- A freezer-rack drawer has a top deck and two bottom runners, joined at the ends by panels 556 mm apart. This part ties deck and runner together at mid length, one at each side.
- Heights from the drawer's underside. The runner's upright leaf ends at 14 mm, with a bend at its foot that is clear from 1.6 mm up. The deck's side flange hangs from 87 down to 70 mm; its bend is clear below 85.4 mm.
- Both leaves have their inner faces 66.7 mm from the drawer's middle plane. Outside them the drawer slides past its guides, so the tie must lie inside.
- The floor mesh reaches 64 mm from the middle.
- Load: about 7 N of pull when a full drawer is carried by its ends.
- -80 to 121 °C, wet cleaning; air should pass.
- 4,000 a year.

The two leaves lie in one plane, so a flat strip against their inner faces is enough. It needs no fold. It is laser cut from 0.8 mm stainless 304, which fills only 0.8 of the 2.7 mm between leaves and mesh.

Strength does not set the width: 7 N on 15 x 0.8 mm is 0.6 MPa. Fifteen millimetres gives room for spot welds and still leaves the side open to air.

The strip is 83 mm high and stands from 2 to 85 mm. That keeps both ends clear of the bends, so it lies flat. It laps the runner by 12 mm and the deck's flange by 15 mm, enough for the electrodes.

The corners have a radius of 1 mm. The piece is small and stiff enough to tumble, which takes the burr off all its edges at once.

CAD program (OpenSCAD, mm):

```openscad
// Strut. Origin in the middle of its outer face, which lies on the leaves: 43.5 above the drawer's underside
// and 66.7 from its middle plane. X points out of the drawer, Z up.

$fn = 96;

T = 0.8;
STRUT_W = 15;
STRUT_H = 83;
STRUT_R = 1;

module rounded_rectangle(w, h, r) {
    offset(r = r)
        square([w - 2 * r, h - 2 * r], center = true);
}

module strut() {
    translate([-T, 0, 0])
        rotate([90, 0, 90])
            linear_extrude(height = T)
                rounded_rectangle(STRUT_W, STRUT_H, STRUT_R);
}

strut();
```
